One part is to serve as both the sill and the header of a cargo door in the welded aluminium frame of a delivery vehicle. The doorway's pillars are 30 mm square and stand 2,090 mm apart, face to face, with nothing between them. As a header it carries a 9 kg door on a full-length hinge leaf 3 mm thick and 14 mm wide. As a sill it rests on the ends of floor tubes every 353 mm, and somebody weighing 100 kg may step on it between two of them. It should end flush with the pillars inside and out. With two doors, 2,000 pieces a year are needed.

To lie flush with the pillars, the piece is a 30 × 30 × 2 square tube in 6063-T6, sawn square to 2,090 mm and welded between them. It has sharp corners, so the hinge leaf finds a full flat.

As a sill it sees 981 N × 353 mm / 4 = 87 Nm from a foot between two floor tubes. With a section modulus of 1,961 mm³ that is 44 MPa, which 6063 stands even where welding has softened it.

As a header it sags under the door's 88 N by about 1 mm if the pillars hold its ends stiffly, and by 5 mm if they don't. The truth lies between, and the door's own frame helps once it hangs on the hinge. I'd check this on the first frame before fixing the door gaps.

Welding closes both ends, so a 5 mm hole in one wall lets the hot air out.

CAD program (CadQuery, mm):

```python
"""Side tube."""

import cadquery as cq

VENT = 5
BOX_TUBE = (30, 30, 2)
BULKHEAD_Y = 1075
PILLAR_Y = BULKHEAD_Y - BOX_TUBE[0] / 2


def hollow_section(section, length):
    """Square or oblong tube along x: width, height and wall."""
    width, height, wall = section
    return (
        cq.Workplane("YZ", origin=(-length / 2, 0, 0))
        .rect(width, height)
        .rect(width - 2 * wall, height - 2 * wall)
        .extrude(length)
    )


def box_tube(length, section=BOX_TUBE):
    vent = (
        cq.Workplane("XZ", origin=(length / 4, section[0] / 2, 0))
        .circle(VENT / 2)
        .extrude(5)
    )
    return hollow_section(section, length).cut(vent)


def make_side_tube():
    return box_tube(2 * PILLAR_Y - BOX_TUBE[0])


result = make_side_tube()
```
